We need the link between a pneumatic vane actuator and the blade that shuts off a 500 W mercury lamp's beam. Take the lamp house's wall as datum, on the actuator's axis.

The shaft is 5 mm in diameter and stands 9 mm out of the wall, with a flat along it 2 mm from its axis. The blade is 1 mm steel. Its near face must lie 10 mm from the wall, because it sweeps over lens clips 8 mm high and a proximity switch 9 mm high. Two M3 screws hold it, 13 mm apart on a line parallel to the shaft's flat. The switch's body begins 18 mm from the axis.

The actuator gives up to 0.32 N m and swings the blade 90° open in 0.15 s, once per exposure; a spring hooked to the blade swings it back and holds it shut with 0.1 N m. Expect 90 °C and stray ultraviolet. Quantity: 30 a year.

The blade must sit 10 mm from the wall and turn with the shaft without slip. I use a plain round hub, 20 mm in diameter and 9 mm long, which leaves 1 mm between it and the wall.

- **Drive.** An M3 set screw at half height presses on the shaft's flat, so the torque bears on the edge of its tip. A round shaft would leave this to friction alone.
- **Blade.** Two M3 threads 13 mm apart carry 320 / 13 = 25 N each. They leave 2.5 mm of metal to the bore and 2 mm to the outside, which sets the diameter. The set screw enters at right angles to their line and misses both.
- **Shaft end.** It stops 1 mm short of the blade, so the blade lies on the hub's face alone.

The hub is turned from 303 stainless, with a reamed bore. It needs no coating that heat and ultraviolet could spoil. The screws are set in thread-locking compound, because the blade stops hard at each end.

The model, in CadQuery:

```python
"""Shutter hub; z = 0 is its end toward the wall, 1 mm from it. Its set screw, on the shaft's flat, and the blade's screws are set in thread-locking compound."""

import cadquery as cq

BLADE_SCREWS = [(0, -6.5), (0, 6.5)]

# Outer corners are chamfered.
part = cq.Workplane("XY").circle(20 / 2).extrude(9).faces("|Z").edges().chamfer(0.3)

part = part.cut(cq.Workplane("XY").circle(5 / 2).extrude(9))
part = part.cut(cq.Workplane("XY").pushPoints(BLADE_SCREWS).circle(3 / 2).extrude(9))
part = part.cut(cq.Workplane("YZ", origin=(-10, 0, 4.5)).circle(3 / 2).extrude(10))

result = part
```
